Two mirrored jaws close round a rose bud, and air carries it off through the channel between them. This piece fills the space between the right jaw's shell and its blade. Datum: its rear end, the closing plane and its underside.
- The shell above and the blade below are 11 mm apart. Both are 92 mm long and reach 32 mm out from the closing plane, with a 30 mm radius at the front.
- M3 screws come up through the blade into the shell, 21 mm from the plane, at 14, 48 and 72 mm.
- The channel is centred on the plane: 26 mm wide at 47 mm, 25.5 from 62 to 75, 19 at 86 and 13 at 98. Its floor falls from 9.5 mm above the underside at 27 mm to 2 mm below it at 47.
- Cutting puts 50 N on the blade. The blade alone must stop the jaws.
- Buds mustn't snag. Wet sap.
- 10 a year.

The channel changes width and slopes at once, so its wall is a free-form surface. Powder printing in PA12 makes that directly, and the same channel shape cuts shell and lip, so the bud meets no step between them.

The piece is 11 mm high and follows the outline of shell and blade. Its inner face stands 0.3 mm back from the closing plane. If it touched the opposite jaw first, the blade would never reach the anvil. Play in the screw holes (0.2 mm) and the printing tolerance (about 0.3 mm) can use up that gap, so the anvil, which has 1 mm of play on its own screws, is set against the blade with a feeler between the two lips.

Where the channel's floor runs out through the underside, it would end in a feather edge, which breaks in printing and scratches buds. There I cut the wall straight down over the last 1.5 mm, which leaves a blunt edge. The bud crosses it on its way off the blade, as a 1.5 mm step; whether a cut stem catches there is still to be tried with real buds.

Three 3.4 mm holes let the M3 screws pass through, so blade, lip and shell are clamped as one stack. At the pocket the wall is 16 to 19 mm thick, and the holes sit well inside it.

The model, in CadQuery:

```python
"""Right lip. Its rear end is at x = 338, the closing plane at y = 0 and its underside at z = 0; SHELL and DUCT count z from 56 mm above the underside."""

import cadquery as cq

CLEAR = {3: 3.4, 4: 4.5, 5: 5.5, 6: 6.6, 8: 9}
PRINT_PLAY = 0.5
AIRWAY = 27
SHELL = [(-45, 250, 430, 64, 30), (-30, 250, 433, 68, 32), (-14, 250, 433, 68, 32), (0, 250, 428, 63, 30), (10, 250, 417, 52, 25),
         (17, 250, 398, 35, 17), (20, 250, 372, 16, 7)]  # z, from x, to x, width, corner
SHELL_STEP = (326, -24, 338)
BUD_D = 25
POCKET_W = BUD_D + PRINT_PLAY
DUCT = [(290, 0, AIRWAY, AIRWAY, 12), (306, -0.5, AIRWAY, 28, 12), (325, -5, AIRWAY, 30, 12), (345, -16, AIRWAY, 33, 12), (365, -29, AIRWAY, 35, 12), (385, -39, 26, 38, 11),
        (400, -42.5, POCKET_W, 39, 11), (413, -42.5, POCKET_W, 39, 10), (424, -42.5, 19, 38, 7), (436, -43, 13, 36, 3.5)]  # x, z, width, height, corner
LIP_H = 11
LIP_SCREWS = [(x, 21) for x in (352, 386, 410)]
LIP_LAND = 1.5  # the duct's floor ends in a blunt edge this high, where it runs out through a lip's underside
SEAM = 0.3
BLADE_Z = SHELL[0][0] - LIP_H


def duct():
    """The way of the air through the shut jaws."""
    sections = []
    for x, z, width, height, corner in DUCT:
        outline = cq.Workplane("YZ", origin=(x, 0, z)).rect(width, height).val()
        sections.append(outline.fillet2D(corner, outline.Vertices()))
    return cq.Workplane(obj=cq.Solid.makeLoft(sections))


def jaw_plan(edge, thickness):
    """The right half of the jaws' outline under the shells, which reaches edge past the middle."""
    _, _, tip, width, corner = SHELL[0]
    return (
        cq.Workplane("XY", origin=(SHELL_STEP[2], -width / 2, 0))
        .box(tip - SHELL_STEP[2], width / 2 + edge, thickness, centered=False)
        .edges("|Z and <X and <Y").fillet(3)
        .edges("|Z and >X and <Y").fillet(corner)
    )


def make_right_lip():
    """Fills the height between a shell and its blade; z = 0 is its underside."""
    airway = duct().translate((0, 0, -BLADE_Z))
    level = cq.Face.makePlane(400, 200, (400, 0, LIP_LAND), (0, 0, 1))
    opening = airway.val().intersect(level).Faces()[0]
    land = cq.Solid.extrudeLinear(opening, cq.Vector(0, 0, -LIP_LAND))
    screws = (
        cq.Workplane("XY")
        .pushPoints([(x, -y) for x, y in LIP_SCREWS])
        .circle(CLEAR[3] / 2)
        .extrude(LIP_H)
    )
    return jaw_plan(-SEAM, LIP_H).cut(airway).cut(cq.Workplane(obj=land)).cut(screws)


result = make_right_lip()
```
